The handle of a golf trolley ends in a two-part housing that slides 40 mm on its tube; this is the under half. The datum is on the tube's axis, 95 mm before its end with the housing pushed in; x runs along the tube to the rear, z square to it and up, and the tube rises at 33°. The tube is 40 mm deep and 34 mm wide with 11 mm corners, and its end must stop the housing. A 16 mm handlebar crosses at x = 167, z = −23, with 200 N down on it; 34 mm rings sit against the housing at y = ±58. Accessory caps bolt on with M5 at x = 0, z = 0, against faces at y = ±51. A USB socket, 8.6 × 15.6 mm, looks down at x = 122. The upper half meets this one on a seam that falls from z = 0 at the front to −42 at x = 206. Its bosses for 3.5 mm screws end at (−16, ±31, 0) and (108, ±28, 8), and its guide holds the tube's top at x = 46.5. Rain reaches it. 8,000 a year.

Pressing the handlebar levers the housing about its tube. The load is 168 N square to the tube and 109 N along it, so the front wall, at x = −27, takes (168 × 120.5 + 109 × 23) / 73.5 = 310 N on the tube's underside. From this load the four screws share about 480 N, or 120 N each on average, which 3.5 mm thread-forming screws hold.

PC-ABS gives a tough, paint-free shell with 2.5 mm walls. The screws for the upper half and the handlebar enter from below through counterbored towers, so none shows from above.

The handlebar lies in saddles on two 13 mm towers at y = ±24, with floors for their screws that are 2.5 mm thick under the bar. Half sleeves of 34 mm carry it out to the rings. Smaller ones, 24 mm across, reach the accessory caps, with ribs that keep the M5 nuts from turning.

A rib across the inside, 28 mm wide and 2.35 mm thick at the floor, meets the tube's end and stops the housing. Alone it would be too weak: if the housing slips, the 109 N along the tube act 12 mm above the floor and would bend the rib with 109 × 12 / (28 × 2.35² / 6) = 51 MPa, about the yield stress of PC-ABS. So two gussets stand behind it at y = ±6, 1.5 mm thick and 15 mm long at the floor, and reach up to the seam, which falls from z = −15.4 to −18.6 along them. With them the root's second moment of area is 2,890 mm⁴, and its highest stress, at the gussets' rear ends, is 109 × 12 × 12.7 / 2,890 = 6 MPa. They end 5 mm before the USB socket. The USB window is in the floor, where rain does not fall into it. Everything draws in one direction, so the tool needs no slides.

The part in CadQuery (millimetres):

```python
"""Lower head."""

import math
import cadquery as cq

RIB_DRAFT = 0.6
HEAD_WALL = 2.5
TUBE = (40, 34, 1.6, 11)  # depth, width, wall, corner radius
HEAD_FRONT = [
    [(-28, 42, 0), (-28, 37, 15), (-27.5, 17, 28)], [(-22, 45, 0), (-22, 40, 17), (-22, 18, 29)], [(12, 45, 0), (12, 39, 17), (12, 17, 29)],
    [(28, 38, 0), (28, 34, 17), (28, 14, 28)], [(55, 39, -6), (55, 35, 13), (55, 15, 26)], [(95, 47, -15), (95, 44, 8), (95, 29, 34)],
    [(124, 51, -21), (126, 48, 8), (128, 43, 45)],
]
HEAD_REAR = [  # seam, shoulder, and the screen face's edge: how far down it, half width
    [(134, 52, -23), (134, 49, 8), (0, 45)], [(146, 55, -23), (142, 51, 4), (6, 45)], [(165, 56, -23), (164, 53, -4), (45, 45)],
    [(180, 55, -23), (178, 52, -13), (64, 45)], [(189, 54, -23), (185, 51, -18), (75, 45)], [(195, 50, -41), (195, 48, -31), (92, 44)], [(206, 44, -42), (205, 43, -38), (107, 41)],
]
HEAD_UNDER = [  # lower shell under each point of the seam: shoulder, bottom edge
    [(-28, 38, -14), (-27.5, 22, -26)], [(-22, 41, -16), (-22, 24, -28)], [(12, 40, -16), (12, 23, -27)], [(28, 34, -16), (28, 21, -26)],
    [(55, 33, -17), (55, 21, -26)], [(95, 40, -25), (95, 23, -34)], [(122, 45, -32), (122, 24, -41)], [(134, 47, -34), (134, 24, -43)],
    [(146, 50, -37), (146, 24, -46)], [(165, 52, -40), (163, 24, -50)], [(178, 51, -42), (174, 24, -53)], [(186, 50, -44), (181, 24, -55)], [(192, 46, -50), (188, 23, -57)],
    [(201, 40, -52), (198, 21, -58)],
]
HEAD_BLENDS = (5, 3.8)
HEAD_SCREWS = [(-16, 31, 0), (108, 28, 8)]  # x, y, and the height at which the shells' bosses meet
TUBE_END = 95
HEAD_GUIDE = 45
HEAD_MOUTH = (-30, -24)
STATION_Y = 51
BAR_AT = (167, -23)
BAR_D = 16
BAR_SCREW_Y = 24
GRIP_Y = 58
GRIP_D = (34, 26)
USB_X = 122
CLEAR = {2.9: 3.3, 3.5: 4, 4.2: 4.7, 4: 4.5, 5: 5.5, 6: 6.4, 8: 8.2}
SIDES = (1, -1)


def tan(angle):
    return math.tan(math.radians(angle))


def group(parts):
    """Several bodies on one stack, to be joined or cut together."""
    return cq.Workplane().newObject([body for part in parts for body in part.vals()])


def turned(profile):
    """Corners (r, z) revolved about Z."""
    return cq.Workplane("XZ").polyline(profile).close().revolve(360, (0, 0, 0), (0, 1, 0))


def crossbar(x, z, d, y0, y1):
    """A cylinder along Y, from y0 to y1."""
    return cq.Workplane(cq.Plane((x, y0, z), (0, 0, -1), (0, 1, 0))).circle(d / 2).extrude(y1 - y0)


def rib(a, b, thick, z0, z1):
    """A drafted rib from a to b in plan, along X or Y, thick at its root z0."""
    length, width = abs(b[0] - a[0]) or thick, abs(b[1] - a[1]) or thick
    inset = abs(z1 - z0) * tan(RIB_DRAFT)
    return (
        cq.Workplane("XY", origin=((a[0] + b[0]) / 2, (a[1] + b[1]) / 2, z0))
        .rect(length, width)
        .workplane(offset=z1 - z0)
        .rect(length - 2 * inset, width - 2 * inset)
        .loft(ruled=True)
    )


def feature_line(points):
    """A quadratic B-spline steered by points: it touches each inner leg of their polygon at its middle."""
    legs = list(zip(points[1:-2], points[2:-1]))
    return cq.Edge.makeSpline(
        [points[0], *((a + b) / 2 for a, b in legs), points[-1]],
        tangents=[(points[1] - points[0]) * 2, *(b - a for a, b in legs), (points[-1] - points[-2]) * 2],
        parameters=[float(k) for k in range(len(points) - 1)],
        scale=False,
    )


def skin(stations, blends, wall=0):
    """A sculpted solid, symmetric about y = 0. A station lists points (x, y, z) from the rim to the crown; points in the
    same place of each station steer one feature line, which is rounded over its blend. With wall: the room inside."""
    net = []
    for station in stations:
        points = [cq.Vector(*p) for p in station]
        points.append(cq.Vector(points[-1].x, 0, points[-1].z))
        row = [points[0]]
        for before, point, after, blend in zip(points, points[1:], points[2:], blends):
            back = min(blend, 0.45 * (before - point).Length, 0.45 * (after - point).Length)
            start, end = (point + (p - point).normalized() * back for p in (before, after))
            row += [start, (start + point * 2 + end) / 4, end]
        net.append([*row, points[-1]])
    up = math.copysign(1, net[1][-1].z - net[1][0].z)
    ends = [(row[0], cq.Vector(0, up, 0).cross(row[-1] - row[0]).normalized()) for row in (net[0], net[-1])]
    if wall:
        net = [[point - surface_normal(net, i, j) * (up * wall) for j, point in enumerate(row)] for i, row in enumerate(net)]
        net = [[row[0] - cq.Vector(0, 0, up * (wall + 1)), *row[1:]] for row in net]
        ends = [(origin + normal * shift, normal) for (origin, normal), shift in zip(ends, (wall, -wall))]
    for i, (origin, normal) in zip((0, -1), ends):
        net[i] = [p - cq.Vector((p - origin).dot(normal) / normal.x, 0, 0) for p in net[i]]
    lines = [feature_line([row[j] for row in net]) for j in range(len(net[0]) - 1)]
    strips = [cq.Face.makeRuledSurface(lines[j], lines[j + 1]) for j in range(0, len(lines) - 1, 3)]
    for j in range(1, len(lines) - 1, 3):
        blend = cq.Solid.makeLoft([cq.Wire.assembleEdges([e]) for e in lines[j : j + 3]])
        strips.append(blend.Faces()[0])
    strips += [f.mirror("XZ") for f in strips]
    strips += [cq.Face.makeRuledSurface(lines[j], lines[j].mirror("XZ")) for j in (0, -1)]
    caps = []
    for origin, normal in ends:
        rim = [e for f in strips for e in f.Edges() if all(abs((e.positionAt(t) - origin).dot(normal)) < 1e-4 for t in (0, 0.5, 1))]
        caps.append(cq.Face.makeFromWires(cq.Wire.assembleEdges(rim)))
    return cq.Workplane(obj=cq.Solid.makeSolid(cq.Shell.makeShell(strips + caps)))


def surface_normal(net, i, j):
    """The normal at one point of a skin, outward if the crown is above the rim and inward if it is below, lengthened where the feature line bends."""
    row = net[i]
    if j >= len(row) - 2:
        over = cq.Vector(0, -1, 0)
    elif j % 3 == 2:
        over = row[j + 1] - row[j - 1]
    else:
        over = row[j - j % 3 + 1] - row[j - j % 3]
    runs = [(net[k + 1][j] - net[k][j]) for k in (i - 1, i) if 0 <= k < len(net) - 1]
    normals = [over.cross(run).normalized() for run in runs]
    mean = sum(normals, cq.Vector(0, 0, 0)).normalized()
    return mean / math.sqrt(max(mean.dot(normals[0]), 0.5))


def paired(spots):
    return [(spot[0], s * spot[1], *spot[2:]) for spot in spots for s in SIDES]


HEAD_SEAM = [station[0] for station in HEAD_FRONT + HEAD_REAR]
HEAD_LOWER = [[seam, *under] for seam, under in zip(HEAD_SEAM, HEAD_UNDER)]


def tower(top, bottom, screw, d, bore, wall):
    """A screw tower that rises from a shell's floor: its body, and its counterbore with the screw's hole."""
    lean, clear = (top - bottom) * tan(RIB_DRAFT), CLEAR[screw] / 2
    body = turned([(0, bottom), (d / 2 + lean, bottom), (d / 2, top), (0, top)])
    hole = turned([(0, bottom - 1), (bore / 2 + lean, bottom - 1), (bore / 2, top - wall), (clear, top - wall), (clear, top + 0.2), (0, top + 0.2)])
    return body, hole


def tube_way(x0, x1, apex_z=0):
    deep, wide, radius = TUBE[0] / 2 + 0.25, TUBE[1] / 2 + 0.3, TUBE[3] + 0.1
    return (
        cq.Workplane("YZ", origin=(x0, 0, 0))
        .polyline([(wide + 0.3, apex_z), (wide, deep), (-wide, deep), (-wide - 0.3, apex_z), (-wide, -deep), (wide, -deep)])
        .close()
        .extrude(x1 - x0)
        .edges("|X")
        .edges(">Z or <Z")
        .fillet(radius)
    )


def head_sleeves():
    """The half sleeves of the shell for the accessory stations and the handlebar: outsides, hollows and holes."""
    outsides, hollows, holes = [], [], []
    for x, z, d, y0, y1, hole in ((0, 0, 24, 36, STATION_Y, CLEAR[5]), (*BAR_AT, GRIP_D[0], 44, GRIP_Y, BAR_D + 0.2)):
        for s in SIDES:
            half = rib((x, 0), (x, s * y1), 60, z, z - 25)
            room = rib((x, 0), (x, s * (y1 - HEAD_WALL)), 60, z + 1, z - 24)
            outsides.append(crossbar(x, z, d, s * y0, s * (y1 + 1)).intersect(half))
            hollows.append(crossbar(x, z, d - 2 * HEAD_WALL, s * (y0 - 2), s * y1).intersect(room))
            holes.append(crossbar(x, z, hole, s * (y1 - HEAD_WALL - 1), s * (y1 + 1)))
    flat = NUTS[5][0] / 2 + 1.2
    traps = group(rib((x, s * (STATION_Y - 7.5)), (x, s * STATION_Y), 2.2, -12, 2) for x in (flat, -flat) for s in SIDES)  # hold the stations' nuts
    hollows[:2] = [hollow.cut(traps) for hollow in hollows[:2]]
    return outsides, hollows, holes


def head_shell(stations):
    outsides, hollows, holes = head_sleeves()
    room = (
        skin(stations, HEAD_BLENDS, HEAD_WALL)
        .union(group(hollows))
        .cut(rib((HEAD_GUIDE + 1.5, -60), (HEAD_GUIDE + 1.5, 60), 3, -32, 12))
    )
    shell = skin(stations, HEAD_BLENDS).union(group(outsides))
    return shell, room, [*holes, tube_way(*HEAD_MOUTH), tube_way(HEAD_GUIDE - 1, HEAD_GUIDE + 4, -4)]


def head_towers():
    return [*((x, y, z, 3.5, 11, 7, HEAD_WALL) for x, y, z in paired(HEAD_SCREWS)), *((BAR_AT[0], s * BAR_SCREW_Y, BAR_AT[1] - BAR_D / 2 + 1.5, 4.2, 13, 8.6, 4) for s in SIDES)]


def usb_window():
    return rib((USB_X, -8), (USB_X, 8), 9, -48, -37)


NUTS = {5: (8, 4.7, 6.2), 8: (13, 6.8, 9.2)}  # across flats, hexagon's height, height

outside, inside, holes = head_shell(HEAD_LOWER)
gussets = [rib((TUBE_END + 1.2, s * 6), (TUBE_END + 17.5, s * 6), 1.7, -44, -14) for s in SIDES]  # back the rib that stops the housing on the tube's end
stop = rib((TUBE_END + 1.2, -14), (TUBE_END + 1.2, 14), 2.6, -44, -12)
bosses = [tower(z, -19, *sizes)[0].translate((x, y, 0)) for x, y, z, *sizes in head_towers() if z > 0]
towers = [tower(z, -56, *sizes)[0].translate((x, y, 0)) for x, y, z, *sizes in head_towers()]
bores = [tower(z, -58, *sizes)[1].translate((x, y, 0)) for x, y, z, *sizes in head_towers()]

result = (
    outside.union(group(bosses))
    .cut(inside.cut(group([*towers, stop, *gussets])))
    .cut(group([*holes, usb_window(), *bores]))
    .cut(crossbar(*BAR_AT, BAR_D, -35, 35))
)
```
